Please design the rotating hub of a direct-drive wheel motor for an indoor robot; we need 400 a year. Measure from the tyre's middle, outboard positive.

The hub carries a solid tyre, 118 mm bore and 44 wide, bonded on. Inside it holds a ring of magnets, 102.08 outside and pressed in with retaining compound, from −12 to 16, which turns round a stator 90 across whose winding ends at 19. A 6003 bearing (35 × 10) sits from 21 to 31 and turns with the hub. An end plate closes the inboard side at −22 with a 101.9 mm spigot and six M3 screws on a 110 circle, reaching 6 mm in.

The magnets pull hard, so the hub is led on along a 17 mm bar through its middle; a 30 × 5 mm cap closes that hole afterwards. The body's cover is 52 outboard. Worst loads are 560 N on the tyre and 15 N m.

Tyre, magnets and bearing must run true to one another, so the hub is a cup turned from 6061 bar, with all three seats cut in one chucking.

The rim is 8 mm thick, 118 outside and 102 inside. That leaves 2.5 mm of metal on each side of the M3 threads, which are 8 mm deep in its inboard face. The magnet ring goes in against a shoulder at 16. A 4 mm web closes the cup from 21 to 25, clear of the winding.

The bearing sits in a 48 mm boss with 6.5 mm of wall and carries 560 × 23 / 49 = 263 N. Its seat is bored to 34.985 for a press fit and runs 0.2 mm deeper than the ring, so that the end plate's screws can't load the bearings against each other. A 30 mm hole goes on through the boss. It passes the guide bar and then takes the cap. The hub ends at 37, well inside the cover.

The model, in build123d:

```python
"""Hub."""

import math
from build123d import *

TYRE_W = 44
HUB_D = 118
ROTOR_D = 102
BEARING_D = 35
BEARING_W = 10
BEARING_Z = (-28, 21)
SEAL_D = 30
END_FLOAT = 0.2  # keeps the screws of the end plate from loading the bearings
HOUSING_D = BEARING_D - 0.015
RING_Z = (-12, 16)
HUB_END = 37
HUB_PCD = 110
HUB_SCREWS = 6
HUB_TAP = 8
BRAKE_PCD = 76


def path(points, closed=False):
    """Straight lines through (u, v), rounded at each (u, v, radius)."""
    spots, bends = [Vector(p[0], p[1]) for p in points], []
    for k, p in enumerate(spots):
        if len(points[k]) < 3:
            bends.append([p])
            continue
        r, a, b = points[k][2], (spots[k - 1] - p).normalized(), (spots[(k + 1) % len(spots)] - p).normalized()
        half = math.radians(a.get_angle(b)) / 2
        bends.append([p + a * (r / math.tan(half)), p + (a + b).normalized() * (r / math.sin(half) - r), p + b * (r / math.tan(half))])
    edges = []
    for k, bend in enumerate(bends):
        if len(bend) == 3:
            edges.append(Edge.make_three_point_arc(*bend))
        if closed or k < len(bends) - 1:
            edges.append(Edge.make_line(bend[-1], bends[(k + 1) % len(bends)][0]))
    return Wire(edges)


def outline(*points):
    return Face(path(points, closed=True))


def drilled(d, depth, core, core_depth):
    """A blind hole, tapped or bored to d over depth, that ends in the point of its core drill."""
    steps = [(d / 2, 0), (d / 2, -depth), (core / 2, -depth)] if d > core else [(core / 2, 0)]
    section = outline((0, 0), *steps, (core / 2, -core_depth), (0, -core_depth - core / 2 / math.tan(math.radians(70))))
    return Solid.revolve(Plane.XZ * section, 360, Axis.Z)


def turned(*points):
    """Revolves the section (radius, z) about z."""
    revolve(Plane.XZ * outline(*points), Axis.Z)


HUB_BOLTS, BRAKE_BOLTS = ([(pcd / 2 * math.cos(k * math.tau / n), pcd / 2 * math.sin(k * math.tau / n)) for k in range(n)] for pcd, n in ((HUB_PCD, HUB_SCREWS), (BRAKE_PCD, 3)))


def hub_bore():
    mouth, r, b, z = -TYRE_W / 2, ROTOR_D / 2, HOUSING_D / 2, BEARING_Z[1]
    seat = z + BEARING_W + END_FLOAT
    return [(r + 0.5, mouth), (r, mouth + 0.5), (r, RING_Z[1]), (r - 2, RING_Z[1]), (r - 2, z), (b + 0.5, z), (b, z + 0.5), (b, seat), (SEAL_D / 2, seat), (SEAL_D / 2, HUB_END)]


def hub_outside():
    r = HUB_D / 2
    return [(22, HUB_END), (24, HUB_END - 2), (24, 27), (26, 25), (r - 2, 25), (r, 23), (r, 0.5 - TYRE_W / 2), (r - 0.5, -TYRE_W / 2)]


with BuildPart() as hub:
    turned(*hub_bore(), *hub_outside())
    with Locations(*[(x, y, -TYRE_W / 2) for x, y in HUB_BOLTS]):
        add(drilled(3, HUB_TAP, 2.5, HUB_TAP + 2).mirror(Plane.XY), mode=Mode.SUBTRACT)

result = hub.part
```
